- Stands on the fixed base of a motor lock and carries the roller that a moving cam drum pushes against.
- Datum: base's top face, on the post's axis; Z up, mm. The base is 19 thick here, with a 7 mm hole.
- On top: a hardened pin, 3 diameter x 20, with three ball bearings (3 x 7 x 3, inner ring 4.3 across) filling Z25.6 to 34.6. Only the inner rings may be touched.
- Load: 100 N sideways at Z30.1.
- A slot in the slide, 8 wide and 19.4 long, passes along the post between Z7 and Z20.5. Travel is 12, and the slot's ends must meet the post 0.2 beyond each end.
- Drum's underside: Z25.3.
- Clean room air; 400 a year.

The slot fixes the shank: 19.4 - 12 - 0.4 leaves 7 mm. The load then bends it with 3,010 N mm at the base's face. On a section modulus of 34 mm³ that is 89 MPa, which stainless 303 carries, and the steel needs no coating in cleanroom air. It is turned from bar and passivated.

The tail is 16 mm long and 0.02 mm oversize for a press fit. A collar, 9 mm across and 5 mm high, stops it at the right height and stays 2 mm below the slide.

The pin's hole is 11 mm deep, so a 20 mm pin that bottoms in it leaves a nominal 9 mm for the three bearings. Shank and hole are cut in one chucking to keep them in line. The top 0.5 mm is reduced to 4.3 mm, so that the post bears on the inner ring and leaves the outer one free to turn.

The part in build123d (millimetres):

```python
"""Cam post."""

from build123d import *

GUIDE_H = 13
BASE_H = 19
SEAT_Z = 14.5
PRESS = 0.02
HOUSING_Z = SEAT_Z + GUIDE_H
CAM_TOP = 38.8
CAM_H, CAM_EDGE = 22, 0.3
CAM_Z = CAM_TOP - CAM_H
BEARING_BORE = 3
BEARING_RING = 4.3
BEARING_W = 3
BEARINGS = 3
CAM_PIN_L = 20
CAM_PIN_SEAT = CAM_PIN_L - BEARINGS * BEARING_W
POST_D, POST_TAIL, POST_COLLAR_D, POST_COLLAR_H, POST_NOSE = 7, 16, 9, 5, 0.5
POST_H = HOUSING_Z + CAM_Z + CAM_EDGE - BASE_H
UP, DOWN = (Align.CENTER, Align.CENTER, Align.MIN), (Align.CENTER, Align.CENTER, Align.MAX)

with BuildPart() as post:
    Cylinder((POST_D + PRESS) / 2, POST_TAIL, align=DOWN)
    Cylinder(POST_COLLAR_D / 2, POST_COLLAR_H, align=UP)
    Cylinder(POST_D / 2, POST_H - POST_NOSE, align=UP)
    ends = post.edges().filter_by(GeomType.CIRCLE).sort_by(Axis.Z)
    chamfer([ends[0], ends[-1]], 0.3)
    Cylinder(BEARING_RING / 2, POST_H, align=UP)  # the nose bears on the inner ring only
    with Locations((0, 0, POST_H)):
        Hole((BEARING_BORE - PRESS) / 2, CAM_PIN_SEAT)

result = post.part
```
